Small drone, four rotors, each driven through one pair of gears. You have the motor's gear.

It goes on a knurled shaft of 1 mm diameter that ends 5.5 mm below the motor's face. A boss on that face stands 0.8 mm proud. The mating gear is acetal: 71 teeth, module 0.4, 20° pressure angle, profile shift −0.4, tip radius 14.42 mm, already thinned for backlash. Its teeth lie from 2.2 to 5.0 mm below the motor's face, and its axis is 16 mm from the motor's.

The motor turns at about 30,000 rpm in hover and 35,500 at most, with a peak torque of 1.55 mN·m. The pair runs dry, in moving air with some dust. The gear must pass a 6 mm hole when the motor is fitted. 400,000 a year.

The centre distance gives the tooth count: 2 × 16 / 0.4 = 80 teeth in all, less 71, leaves 9. So few teeth would be deeply undercut, so I shift the profile by +0.4. That balances the mate's −0.4 and keeps the 16 mm.

The tip radius is 2.28 mm, which passes the 6 mm hole. The root radius is 1.4 mm, which leaves 0.18 mm under the mate's tips and 0.9 mm of plastic round the bore.

At peak the teeth carry 1.55 / 1.8 = 0.9 N, little enough for plastic. PA6 against acetal runs better dry than acetal on itself. Moulding gives finished teeth, all in one half of the tool so that no parting line crosses them.

The bore is 0.98 mm, a press on the knurl, with a chamfer at the motor end. The face is 4 mm long and overlaps the mate at both ends.

CAD program (CadQuery, mm):

```python
"""Pinion. The motor's face is at z = 15.4, and its shaft points down."""

import math
import cadquery as cq

LEAD_IN = 0.3
MODULE = 0.4
PINION_TEETH = 9
SHIFT = 0.4
TIP_RADII = (2.28, 14.42)
PINION_FACE = (9.9, 13.9)
PINION_BORE = 0.98


def polar(r, angle):
    return r * math.cos(math.radians(angle)), r * math.sin(math.radians(angle))


def teeth(plane, count, shift, tip_r):
    """An involute outline at 20 degrees, with one tooth on +x."""
    pressure = math.radians(20)
    pitch_r = MODULE * count / 2
    base_r, root_r = pitch_r * math.cos(pressure), pitch_r - MODULE * (1.4 - shift)
    half = MODULE * (math.pi / 2 + 2 * shift * math.tan(pressure)) / (2 * pitch_r) + math.tan(pressure) - pressure

    def flank(r):
        roll = math.acos(min(base_r / r, 1))
        return math.degrees(half - math.tan(roll) + roll)

    start = max(base_r, root_r)
    radii = [start, (start + tip_r) / 2, tip_r]
    outline = plane
    for k in range(count):
        a = 360 * k / count
        rise, fall = ([polar(r, a + way * flank(r)) for r in radii[::-way]] for way in (-1, 1))
        foot, heel = polar(root_r, a + flank(start)), polar(root_r, a + 360 / count - flank(start))
        outline = outline.lineTo(*rise[0]) if k else outline.moveTo(*rise[0])
        outline = (
            outline.threePointArc(*rise[1:])
            .lineTo(*fall[0])
            .threePointArc(*fall[1:])
            .lineTo(*foot)
            .lineTo(*heel)
        )
    return outline.close()


def make_pinion():
    plane = cq.Workplane("XY", origin=(0, 0, PINION_FACE[0]))
    return (
        teeth(plane, PINION_TEETH, SHIFT, TIP_RADII[0])
        .extrude(PINION_FACE[1] - PINION_FACE[0])
        .cut(plane.circle(PINION_BORE / 2).extrude(PINION_FACE[1] - PINION_FACE[0]))
        .faces(">Z")
        .edges(cq.selectors.NearestToPointSelector((0, 0, PINION_FACE[1])))
        .chamfer(LEAD_IN)
    )


result = make_pinion()
```
